Two turn buttons keep a drone's battery in its well, and a gloved hand must work them without tools. Each turns on a fixed upright pin, 8 mm in diameter and 5.1 mm tall. A 16 mm washer is screwed onto the pin's top, with a spring washer under it that takes 0.6 mm.

The battery has a tab whose edge comes to 9 mm from the pin's axis and whose top lies 0.3 mm below the button's seat. Above the tab rises the wall of the battery's lid, 17 mm from the pin's axis. A quarter turn must free it completely, since the battery lifts straight up. Count on 2 g upward on the 10.5 kg battery, shared by both buttons. They sit in the open, in spray and sun. 40,000 a year.

The tab's edge at 9 mm and the lid's wall at 17 mm settle the plan. Closed, the button must reach past the edge but stop before the wall; a quarter turn on, it must stay short of the edge. A round-ended bar 32 mm long and 16 mm wide does both: it covers 7 mm of the tab, and turned aside clears it by 1 mm. Its ends reach 16 mm from the axis, and so pass the lid with 1 mm to spare.

The pin's height less the spring washer leaves 4.5 mm of thickness. Each button holds 103 N. Taken at the middle of the overlap, 12.5 mm out, that is 1.3 N m on the 7.7 mm of width left beside the bore, or about 50 MPa. PA6-GF30 bears that, moist as well, and moulds in a simple tool.

The bore is 8.3 mm, loose enough to turn with grit in it. A small upright fin at the far end gives a glove something to push. It starts 9 mm from the axis, just outside the washer, and also shows at a glance which way the button points.

The part in CadQuery (millimetres):

```python
"""Battery latch. Turn button: its end at -y lies over a tab of the battery."""

import cadquery as cq

DRAFT = 1.5  # castings and mouldings
LATCH_T = 4.5
LATCH_PIN = 8

grip = (
    cq.Workplane("XY", origin=(0, 12, LATCH_T - 1))
    .placeSketch(cq.Sketch().rect(2.6, 6).vertices().fillet(1))
    .extrude(10, taper=DRAFT)
)

latch = (
    cq.Workplane("XY")
    .slot2D(32, 16, 90)
    .extrude(LATCH_T, taper=DRAFT)
    .union(grip)
    .cut(cq.Workplane("XY").circle((LATCH_PIN + 0.3) / 2).extrude(LATCH_T))
)

result = latch
```
